What it does: ties the upper part of a robot's chest cover to the frame.

- Datum: the front face of a steel flange, 1.9 mm thick, and the robot's middle plane.
- The flange has two 4.5 mm holes, 70 mm to each side of the middle. Screws go in from behind; tapping screws of 4.2 x 13 mm are in stock.
- The cover is 3 mm ABS, curved both ways. At the holes its inside lies about 36 mm ahead of the flange.
- No screw may show on the chest.
- Frame and cover can each stray by a few tenths of a millimetre, and the cover must not be pulled out of shape.
- A recess in the cover begins 33 mm above the holes.
- Load: 35 N sideways at each hole's place, from someone leaning on the chest.
- Needed: 100 a year.

No screw may show, so the cover is bonded and the boss is screwed from behind. The boss goes onto the frame first and the cover is bonded to it in place, so that the glue line can take up the stray of both. One of 0.15 mm can't: if frame and cover each stray by 0.3 mm toward each other, the feet push the cover out by 0.45 mm. So the feet are set back to a glue line of 0.75 mm (BOND in the program). That varies from 0.15 to 1.35 mm, and needs a gap-filling adhesive.

The feet must match a doubly curved wall. PA12 printed from powder does that without a tool. Each foot is 44 x 24 mm and 2.5 mm thick, and spreads the pull over the thin cover.

Two 14 mm posts bridge the gap. A 3.3 mm bore, 14 mm deep, takes the 11 mm of tapping screw that comes through the flange. Sideways, 35 N × 36 mm over 269 mm³ gives 4.7 N/mm². The posts lie flat in the printed layers, so bending doesn't pull the layers apart.

A web, 7 mm high and 10 mm deep, joins the posts near the frame. It makes one piece that keeps its own spacing and can't turn on a screw.

CAD program (CadQuery, mm):

```python
"""Upper chest boss, drawn in its place in the robot, which faces -Y: x = 0 is the middle plane and z = 0 the floor.
The flange's front face lies at y = -98, and its holes at z = 1052."""

import math
import cadquery as cq

BOND = 0.75  # glue line; frame and shell may each stray by 0.3, and 0.15 is left
TORSO_WALL = 3
PARTING_DRAFT = 2  # the half shells lean in from their parting
TORSO_ROWS = (  # z, half width, front, rear, fullness in front and behind, swell of the arm, its half depth
    (370, 172, 137, 150, 2.3, 2.3, 0, 40),
    (405, 167, 135, 146, 2.3, 2.3, 0, 40),
    (435, 162, 134, 141, 2.3, 2.3, 0, 40),
    (470, 152, 133, 134, 2.3, 2.3, 0, 40),
    (520, 148, 135, 129, 2.3, 2.3, 0, 40),
    (595, 156, 141, 130, 2.35, 2.25, 0, 40),
    (678, 166, 148, 135, 2.45, 2.2, 0, 40),
    (750, 175, 153, 139, 2.55, 2.2, 0, 40),
    (795, 182, 155, 143, 2.65, 2.2, 10, 42),
    (855, 187, 155, 146, 2.65, 2.25, 23, 52),
    (910, 188, 153, 148, 2.6, 2.3, 29, 60),
    (980, 190, 149, 149, 2.5, 2.35, 33, 66),
    (1045, 190, 143, 147, 2.5, 2.4, 31, 68),
    (1100, 188, 136, 143, 2.45, 2.45, 25, 66),
    (1148, 181, 128, 138, 2.3, 2.5, 19, 60),
    (1181, 168, 120, 133, 2.1, 2.6, 16, 54),
    (1204, 148, 103, 128, 2.0, 2.8, 5, 42),
    (1223, 121, 79, 123, 2.0, 3.0, 0, 42),
    (1243, 92, 53, 110, 2.0, 3.0, 0, 42),
    (1262, 64, 29, 95, 2.0, 3.0, 0, 42),
)
CHEST_SPAN = (650, 1258)
LINING = 2.5
SHELVES = (490, 653, 830, 1040)
SHELF_Y = 98
BOSS_X = 70
BOSS_D = 14
FRONT_BOSS_Z = [z + 12 for z in SHELVES]
BOSS_FOOT, BOSS_WEB = (44, 24, 8), (4, 14, 7)  # web: from, to, thickness
FAR = 400


def tan(degrees):
    return math.tan(math.radians(degrees))


def faired(rows, blend):
    """The sizes at any height: straight from row to row, with each corner blended over a share of the step."""
    rates = [[(v - u) / (b[0] - a[0]) for u, v in zip(a[1:], b[1:])] for a, b in zip(rows, rows[1:])]

    def sizes(z):
        values = [v + rate * (z - rows[0][0]) for v, rate in zip(rows[0][1:], rates[0])]
        for row, above, before, after in zip(rows[1:], rows[2:], rates, rates[1:]):
            over = blend * (above[0] - rows[rows.index(row) - 1][0]) / 2
            t = (z - row[0]) / over
            past = over * (t * (1 + math.erf(t / math.sqrt(2))) / 2 + math.exp(-t * t / 2) / math.sqrt(2 * math.pi))
            values = [v + (q - p) * past for v, p, q in zip(values, before, after)]
        return values

    def sizes_at(z):
        values = [v + rate * (z - rows[0][0]) for v, rate in zip(rows[0][1:], rates[0])]
        for below, row, above, before, after in zip(rows, rows[1:], rows[2:], rates, rates[1:]):
            over = blend * (above[0] - below[0]) / 2
            t = (z - row[0]) / over
            past = over * (t * (1 + math.erf(t / math.sqrt(2))) / 2 + math.exp(-t * t / 2) / math.sqrt(2 * math.pi))
            values = [v + (q - p) * past for v, p, q in zip(values, before, after)]
        return values

    return sizes_at


torso_sizes = faired(TORSO_ROWS, 0.55)


def oval(turn, across, deep, fullness):
    """A point of an oval: fullness 2 is an ellipse, 6 nearly square."""
    c, s = math.cos(turn), math.sin(turn)
    r = (abs(c) ** fullness + abs(s) ** fullness) ** (-1 / fullness)
    return across * r * c, deep * r * s


def drafted(depth, size):
    """The share of its size that a half shell keeps at this depth from its parting."""
    return 1 - tan(PARTING_DRAFT) * (math.hypot(depth, 2) - 2) * math.exp(-abs(depth) / 60) / size


def torso_point(turn, z):
    half, front, rear, full_front, full_rear, swell, arm = torso_sizes(z)
    x, y = oval(turn, half, rear, full_rear) if math.sin(turn) > 0 else oval(turn, half, front, full_front)
    return (x + swell * math.exp(-((y / arm) ** 4)) * x / half) * drafted(y, half), y, z


def inset(point, turn, level, wall):
    """The point that lies one wall inside the surface, at the same level."""
    at = level
    for _ in range(5):
        a, b, c, d = (cq.Vector(point(turn + i, at + j)) for i, j in ((0.01, 0), (-0.01, 0), (0, 0.2), (0, -0.2)))
        normal = (a - b).cross(c - d).normalized()
        spot, at = cq.Vector(point(turn, at)) - normal * wall, level + wall * normal.z
    return cq.Vector(spot.x, spot.y, level)


def lofted(point, levels, count, wall, start):
    rings = [[inset(point, start + 2 * math.pi * k / count, level, wall) for k in range(count)] for level in levels]
    return cq.Solid.makeLoft(
        [cq.Wire.assembleEdges([cq.Edge.makeSpline(ring, periodic=True, parameters=list(range(count + 1)))]) for ring in rings]
    )


def spaced(point, turn, first, last, count):
    """Levels at even steps along the surface, and closer toward both ends."""
    fine = [first + (last - first) * k / 400 for k in range(401)]
    run = [0]
    for a, b in zip(fine, fine[1:]):
        run.append(run[-1] + math.dist(point(turn, a), point(turn, b)))
    shares = [k / count - math.sin(2 * math.pi * k / count) / 10 for k in range(1, count)]
    return [first, *(fine[sum(r <= share * run[-1] for r in run)] for share in shares), last]


def chest_body(wall):
    return lofted(torso_point, spaced(torso_point, 0, CHEST_SPAN[0] - wall, CHEST_SPAN[1] - wall / 2, 25), 60, wall, math.pi / 2)


def shell_boss(body, wall, d, spots, y):
    """Two posts at (x, z) on a web, from the frame at y to the front, with feet that follow the shell's inside.
    It is screwed to the frame first, and the shell is bonded onto its feet there, so the glue line, BOND, must be thick enough to take up what frame and shell stray.
    It takes tapping screws from the frame."""
    (x0, z0), (x1, z1) = spots
    frame = cq.Workplane("XZ", origin=(0, y, 0))
    width, height, radius = BOSS_FOOT
    feet = frame.pushPoints(spots).rect(width, height).extrude(FAR + y).edges("|Y").fillet(radius)
    posts = frame.pushPoints(spots).circle(d / 2).extrude(150)
    web = (
        frame.workplane(offset=BOSS_WEB[0])
        .center((x0 + x1) / 2, (z0 + z1) / 2)
        .rect(x1 - x0 + BOSS_WEB[2], z1 - z0 + BOSS_WEB[2])
        .extrude(BOSS_WEB[1] - BOSS_WEB[0])
        .edges("|Y")
        .fillet(1)
    )
    bores = frame.pushPoints(spots).circle(3.3 / 2).extrude(14)
    return (
        feet.cut(body(wall + BOND + LINING))
        .union(posts)
        .union(web)
        .intersect(body(wall + BOND))
        .cut(bores)
    )


z = FRONT_BOSS_Z[3]

spots = [(-BOSS_X, z), (BOSS_X, z)]

result = shell_boss(chest_body, TORSO_WALL, BOSS_D, spots, -SHELF_Y)
```
